An ultrasonic pair looks forward out of a robot's belly. Design what holds it inside the skirt; one a year.

Datum: the point on the skirt's outer skin in the middle of the front, 496 mm above the floor. There the skin is a cone, 260 mm in radius, which leans inward going up, 41 degrees from upright. The wall is 3 mm thick. It has two 19 mm holes, level, 20 mm to either side of the datum. The hem of the torso's front covers the skirt there: it is 3 mm thick, lies 1.5 mm off the skirt and has the same two holes.

The two transducers are cans 16 mm in diameter and 12 long, with a lead out of the back. Both must point level, straight ahead, with their fronts 2 mm behind the datum. Their ranging board, 28 x 24 mm, goes close behind them, as the leads are short. It has two holes for 2.9 mm tapping screws, 16 mm apart and 7 mm below its middle.

Everything together weighs a few grams. The skirt's outside must show no fastener.

The sensors look level but the wall leans 41 degrees, so the holder is a wedge. I sinter it in PA12: the conical front comes straight from the skirt's shape, and it is bonded there, so nothing shows outside.

It is 64 mm wide and 26 high. Two level pockets of 16.3 mm, 40 apart, end 14 mm behind the datum, which sets the cans' depth. From each pocket an 11 mm hole runs on to the back for the lead and leaves a ledge for the can to sit on. The can is bonded in with silicone, as nothing else keeps it from sliding out forward.

The back is flat and upright, 22 mm behind the datum, and takes the ranging board. Its two 2.3 mm pilot holes are 10 mm deep and lie below the middle. The wedge is about 24 mm thick there, against 12 at the same distance above.

The part in CadQuery (millimetres):

```python
"""Belly sonar holder, in its place on the robot.

The origin is on the robot's upright axis at floor level; Z points up and -Y forward. The brief's datum lies at (0, -259.6, 496).
"""

import math
import cadquery as cq

sin, cos, tan = (lambda a, f=f: f(math.radians(a)) for f in (math.sin, math.cos, math.tan))
TAPPING_PILOT = 2.3
WALL = 3
RIM_R, RIM_Z, RIM_SLOPE = 330, 25, 45
SKIRT_RUNS = [(0, 42), (420, 11), (170, 34), (205, 41), (0, 270)]  # (radius, degrees) or (0, length), from the rim up
SONAR_PITCH = 40
SONAR_CAN = (16, 12)
BELLY_SONAR_Z = 496
SONAR_HOLDER = (64, 26)


def skirt_radius(z, inset=0):
    """Radius of the skirt at height z, on the straight run at its top."""
    r, foot, slope = RIM_R, RIM_Z, RIM_SLOPE
    for radius, amount in SKIRT_RUNS[:-1]:
        if radius:
            r += radius * (sin(slope + amount) - sin(slope))
            foot += radius * (cos(slope) - cos(slope + amount))
            slope += amount
        else:
            r += amount * cos(slope)
            foot += amount * sin(slope)
    return r + (z - foot) / tan(slope) - inset / sin(slope)


BELLY_SONAR_Y = 2 - skirt_radius(BELLY_SONAR_Z)
SONAR_CANS = [(side * SONAR_PITCH / 2, 0) for side in (-1, 1)]
SONAR_L = 20
SONAR_SCREWS = [(-8, 7), (8, 7)]
ABOVE = 15  # the can holes start this far in front, clear of the skirt

# The inside of the skirt around the sonar's height, as a full solid
low, high = BELLY_SONAR_Z - SONAR_HOLDER[1], BELLY_SONAR_Z + SONAR_HOLDER[1]
skirt_lining = (
    cq.Workplane("XZ")
    .polyline([
        (0, low),
        (skirt_radius(low, WALL + 0.03), low),
        (skirt_radius(high, WALL + 0.03), high),
        (0, high),
    ])
    .close()
    .revolve(360, (0, 0), (0, 1))
)

back = (0, BELLY_SONAR_Y + SONAR_L, BELLY_SONAR_Z)
front = (0, BELLY_SONAR_Y - ABOVE, BELLY_SONAR_Z)

result = (
    cq.Workplane("XZ", origin=back)
    .rect(*SONAR_HOLDER)
    .extrude(2 * SONAR_L)
    .intersect(skirt_lining)
    # sonar cans, from the front
    .copyWorkplane(cq.Workplane("XZ", origin=front))
    .pushPoints(SONAR_CANS)
    .cboreHole(SONAR_CAN[0] - 5, SONAR_CAN[0] + 0.3, SONAR_CAN[1] + ABOVE)
    # screws, from the back
    .copyWorkplane(cq.Workplane(cq.Plane(back, (1, 0, 0), (0, 1, 0))))
    .pushPoints(SONAR_SCREWS)
    .hole(TAPPING_PILOT, 10)
)
```
